- Holds a 13 kg battery pack down in a mobile robot that is also trucked and hoisted.
- Datum: pack centre, z = 0 on the tray.
- Pack: 170 (x) x 300 (y) x 135 mm high, on a 3 mm mat. The tray's lips hold it in x; nothing else holds it in y.
- Tray: M5 threads at (-30, ±168).
- On the pack's top, a plug ends at x = -52 and the hand holds begin at x = 10. Both stay free.
- Two foam pads, centred at y = ±132.5, fill the gap above the pack. They are 6 mm thick and work at 4.
- Load: 3 g upward, 383 N.
- A technician removes it on site with one hex key. 200 a year.

Two screws and one piece make the quickest battery change, so the strap is a single bridge over the pack: a 30 mm strip of 3 mm S235, laser-cut, with four right-angle bends, then zinc-plated.

Centred on the threads at x = -30, it covers x = -45 to -15 and leaves plug and hand holds free. The legs are 302 mm apart inside, 1 mm from the pack on each side, and so hold it sideways too. Under the roof there is 142 mm: 3 of mat, 135 of pack and 4 for the squeezed foam.

The strap stands 30 mm off the pack's centre, so the load levers the pack on its lower edge at x = -85, 55 mm from the strap's middle, and the strap takes 383 N x 85 / 55 = 592 N. Each pad takes half of this, 20 mm from the leg's middle: 296 N x 20 mm = 5.9 Nm. On the strip's 45 mm³ this is 132 MPa, below the 235 MPa at which S235 yields. The feet have 6 mm holes, so the screws find their threads easily.

CAD program (OpenSCAD, mm):

```openscad
// Battery strap. Drawn about its own middle: x = 0 here is x = -30 from the pack's centre. z = 0 is on the tray.

$fn = 96;
eps = 0.01;

BATTERY = [170, 300, 135];
MAT_T = 3;
STRAP_SCREW_Y = 168;
FOAM = [30, 25];  // pads: length, which is also the strap's width, and breadth; 6 thick, squeezed to the gap
FOAM_GAP = 4;
BRACKET_T = 3;
SIDES = [-1, 1];

t = BRACKET_T;
leg = BATTERY[1] / 2 + 1 + t;
top = MAT_T + BATTERY[2] + FOAM_GAP + t;
reach = STRAP_SCREW_Y + 9;
margin = 10 * t;  // spare material around the profile, trimmed off at the ends of the feet

// Everything below the strap's upper face, with its bends rounded.
module below() {
    offset(r = -t) offset(delta = t)
        offset(r = 2 * t) offset(delta = -2 * t)
            union() {
                translate([-leg, -margin]) square([2 * leg, top + margin]);
                translate([-reach - margin, -margin]) square([2 * (reach + margin), t + margin]);
            }
}

// Sheet bent at an inner radius t.
module section() {
    intersection() {
        difference() {
            below();
            offset(delta = -t) below();
        }
        translate([-reach, -1]) square([2 * reach, top + 2]);
    }
}

difference() {
    rotate([90, 0, 90])
        linear_extrude(FOAM[0], center = true)
            section();
    for (s = SIDES)
        translate([0, s * STRAP_SCREW_Y, -eps])
            cylinder(d = 6, h = t + 2 * eps);
}
```
